The screen arm of a hand printing press swings through up to 60 degrees at every print. It needs a fixed journal that lets the pivot bolt be fully tightened without gripping the arm.

- Two cheeks stand with their inner faces 60 mm apart. The part fills that distance and is clamped between them.
- An M10 bolt, class 8.8, passes through cheeks and part and is tightened to 25 N m, which is about 12.5 kN.
- Two plastic bushes in the arm, bore 14 mm, turn on the part without grease.
- Washers with 15 mm bores and disc springs with 14.2 mm bores also slide over it.
- Ink and damp cloths may reach it.
- Quantity: 8,000 a year.

The clamp force passes through this tube, so its end faces matter as much as its running surface. It is turned, drilled and parted from bar in free-cutting 11SMnPb30, then faced to 60 mm.

The outside is 13.96 mm, which leaves 0.04 mm in the bushes: free to turn, with little rocking. The bore is 10.2 mm, so the bolt passes easily.

The outer edges have 0.3 mm chamfers, so that they do not scrape the bushes when the sleeve is pushed in. They also make the ends the weakest section. There 58 mm² carries 12.5 kN, or 214 MPa, which drawn bar of this steel can take.

Zinc plating keeps rust off the dry running surface.

The model, in OpenSCAD:

```openscad
// Pivot sleeve.

$fn = 96;

BEAM = [60, 30, 2.5];
PIVOT_HOLE = 10.2;
SLEEVE_D = 14;
SLEEVE_PLAY = 0.04;  // the pivot bolt, at 25 N m, clamps the sleeve between the cheeks
TURNED_EDGE = 0.3;

bore = PIVOT_HOLE;
outside = SLEEVE_D - SLEEVE_PLAY;
length = BEAM[0];

// A ring with its outer edges chamfered at both ends.
module ring(bore, outside, height, edge) {
    rotate_extrude()
        polygon([
            [bore / 2, 0],
            [outside / 2 - edge, 0],
            [outside / 2, edge],
            [outside / 2, height - edge],
            [outside / 2 - edge, height],
            [bore / 2, height]
        ]);
}

ring(bore, outside, length, TURNED_EDGE);
```
